A steel rail wheel needs a quiet tread with good grip, 125 mm across and 40 mm wide, for 4.5 kN at up to 0.75 m/s laden and 0.8 kN at up to 1.74 m/s empty, in a dry, dusty hall. Counted from the wheel's outer face, its hub measures 106 mm across for 3 mm and 110 mm from there to 40 mm, where a 140 mm guide flange begins. The tyre must pass driving torque of up to 99 N m to the hub, and is renewed after losing 1 mm in radius; 1,200 are needed a year.

The tyre has to hold torque without any fastener, so it is moulded straight on to the hub, which is blasted and primed first. TPU suits that process and gives a tough tread with grip.

It is 7.5 mm thick on the main seat, so the permitted 1 mm of wear takes little of it. The torque puts 99 N m / 55 mm = 1.8 kN on a bonded seat of about 12,800 mm², or 0.14 MPa.

At the outer face the tyre also fills the hub's step down to 106 mm, which adds a bonded shoulder. The tread is straight, for the full width of the rail. Its outer edge has a 1.5 mm chamfer, so that no sharp corner tears on a rail joint. On the inner side it runs square up to the flange, which supports that edge.

CAD program (CadQuery, mm):

```python
"""Aisle tyre."""

import cadquery as cq

AISLE_D = 125
AISLE_W = 40
AISLE_HUB_D = 106
TYRE_T, TYRE_LIP, TYRE_EDGE = 7.5, 3, 1.5


def tyre_section(d, width, hub_d):
    """A straight tread; a lip reaches down over the hub's rim at the face."""
    r, seat = d / 2, d / 2 - TYRE_T
    return (
        cq.Workplane("XZ")
        .polyline([
            (hub_d / 2, 0),
            (r - TYRE_EDGE, 0),
            (r, TYRE_EDGE),
            (r, width),
            (seat, width),
            (seat, TYRE_LIP),
            (hub_d / 2, TYRE_LIP),
        ])
        .close()
    )


def make_aisle_tyre():
    return tyre_section(AISLE_D, AISLE_W, AISLE_HUB_D).revolve(360, (0, 0, 0), (0, 1, 0))


result = make_aisle_tyre()
```
